Three pins share the centre tap of a welder transformer. Design the joint between the wires and one such pin; we make 300,000 a year.

Take the pin's axis and the board's top face as datum. The pin is 1.0 mm across. Four enamelled copper strands of 0.85 mm, two from each winding half, come down a 2.0 mm wide slot centred 2.5 mm to the left of the pin and 0.9 mm in front of it. The slot ends at the rail's underside, 6.2 mm up. A moulded wall stands 2.0 mm behind the axis. Neighbouring pins are 5.0 mm away, and one may differ by 59 V.

The joint carries 12.7 A, 9 A rms from each half, and must stay clear of the board.

The strands' own ends make the joint, so no terminal is needed. They are stripped, wound round the pin and dipped until solder fills the coil.

Each half brings two strands, 1.13 mm², so its 9 A rms gives 7.9 A/mm². The strands come out of the slot as a 1.9 by 2.1 mm tail, two abreast and two deep, that narrows in towards the pin.

Four turns at 0.9 mm pitch give each strand a full turn and spread the current along the pin. Three would leave one strand without its turn, and the wall leaves no room for a second layer: 0.5 + 2 × 0.85 = 2.2 mm, against 2.0 mm. The outside radius is 1.65 mm, which clears the wall behind by 0.35 mm. The turns lean 5°, falling away from the side where the wires arrive. At 20° the lowest turn's centre would lie 0.6 mm off the pin's axis and the pin would cut into the wire; at 5° it lies 0.16 mm off, within the 0.2 mm of play round the pin. The second turn from the top is centred 4.3 mm above the board: the wrap's top clears the rail by 0.4 mm and its lowest point stays about 1.9 mm up.

The model, in build123d:

```python
"""Tap wire wrap. Two strands of each half round one pin; the origin is on the pin's axis, 4.3 above the board's top face."""

from build123d import *

RAIL_H = 5.2
PIN_PITCH = 5
ROW_Y = 12.5
PIN_D = 1
WIRE = 0.85
STRAND_ROW = 1.05
TAIL_W, TAIL_Y, TAIL_Z = 1.9, 13.4, -4.4  # where the enamel ends in a slot
WRAP_WIRE, WRAP_PITCH, WRAP_ROWS, SOLDER_GAP = 1, 0.9, 4, 0.02  # a turn for each strand
TAP_WRAP_Z, TAP_WRAP_R, TAP_WRAP_LEAN = -7.1, 1.15, 5  # more lean would drive the pin into the lowest turn
z = TAP_WRAP_Z
radius = TAP_WRAP_R
lean = TAP_WRAP_LEAN
rows = 2

with BuildPart() as wrap:
    with BuildSketch(Plane.XZ.rotated((0, lean, 0))):
        with Locations([(radius, (i - WRAP_ROWS // 2) * WRAP_PITCH) for i in range(WRAP_ROWS)]):
            Circle(WRAP_WIRE / 2)
        with Locations((0, -WRAP_PITCH / 2)):  # one turn lies above the origin's, two below
            Rectangle(radius, WRAP_ROWS * WRAP_PITCH, align=(Align.MIN, Align.CENTER))
    revolve(axis=Axis.Z.located(Rot(0, lean, 0)))
    with BuildSketch(Plane((-PIN_PITCH / 2, ROW_Y - TAIL_Y, -RAIL_H - z))) as tail:
        RectangleRounded(TAIL_W, rows * STRAND_ROW, WIRE / 2)
    with BuildSketch(Plane((-PIN_D, 0, 0))):
        RectangleRounded(TAIL_W, TAIL_W, WIRE)
    loft()
    extrude(tail.sketch, amount=RAIL_H + TAIL_Z)
    Hole(PIN_D / 2 + SOLDER_GAP)

result = wrap.part
```
